A crawler's tether must take 365 N when someone drags the braked machine backward by it, and none of that may reach the electrical plug. Please design the end fitting that grips the cable.

The cable is 8 mm thick, with an aramid braid under its jacket. The fitting slides from behind into a 20 mm bore in a saddle 12 mm thick. A 5 mm lock pin crosses the saddle at its middle, 9.1 mm below the bore's axis, and must hold the fitting at any angle of twist. Taking the pin as zero, the plug's body ends 21.5 mm ahead. Behind the saddle comes a rubber bend boot with a socket 11.5 mm across and 8 mm deep. It's used in sea water, and crews connect it by hand every day. 100 a year.

The braid is the only strong part of the cable, so the fitting grips that: the braid is spread in a cone and cast in epoxy. The cone narrows from 15 to 8.2 mm over 15 mm toward the pull, so a harder pull wedges it tighter.

The body is 19.8 mm across, an easy slide in the 20 mm bore. A groove runs right round it for the pin, 5.2 mm wide and down to 13 mm, so the fitting locks at any twist. That groove is the weakest section. At its front edge the cone is still 9.4 mm wide, which leaves 64 mm² and 5.7 MPa of plain tension at 365 N. The pin bears on one side only, 9.1 mm off the axis, which adds up to 3.3 N m of bending, or 21 MPa. That makes at most 27 MPa, about a tenth of the alloy's yield.

Behind is an 11.5 x 8 mm spigot for the boot. The front end stops 15 mm ahead of the pin, 6.5 mm short of the plug. The play at the pin lets the fitting slip back up to 0.3 mm under a pull, so the cable's cores must cross that gap with 1 mm of slack, or they would pull on the plug.

Everything is round, so it is turned from 6061-T6 bar, with cone, body and groove in one chucking, then anodised against the sea water.

CAD program (OpenSCAD, mm):

```openscad
// Tether ferrule.

$fn = 96;

LEAD = 0.4;  // lead-in chamfer
SADDLE_BORE = 20;
TETHER_D = 8;
FERRULE_Y = [-15, 8];
FERRULE_CONE = [15, 15];
FERRULE_WAIST = 13;
FERRULE_SPIGOT = [11.5, 8];
LOCK_PIN_D = 5;

// The half section that revolves about Z.
module tether_ferrule_profile() {
    front = FERRULE_Y[0];
    rear = FERRULE_Y[1];
    mouth = FERRULE_CONE[0];
    cone = FERRULE_CONE[1];
    spigot = FERRULE_SPIGOT[0];
    end = rear + FERRULE_SPIGOT[1];
    r = SADDLE_BORE / 2 - 0.1;
    bore = TETHER_D / 2 + 0.1;
    waist = FERRULE_WAIST / 2;
    wide = LOCK_PIN_D + 0.2;

    polygon([
        [mouth / 2, front],
        [r - 1, front], [r, front + 1],
        [r, -wide / 2], [waist, -wide / 2], [waist, wide / 2], [r, wide / 2],
        [r, rear - 0.5], [r - 0.5, rear],
        [spigot / 2, rear],
        [spigot / 2, end - LEAD], [spigot / 2 - LEAD, end],
        [bore + LEAD, end], [bore, end - LEAD],
        [bore, front + cone]
    ]);
}

// The tether's aramid braid is spread in the cone and cast in epoxy, so that jacket and plug carry no pull. Braid and resin aren't drawn
module ferrule() {
    rotate_extrude()
        tether_ferrule_profile();
}

ferrule();
```
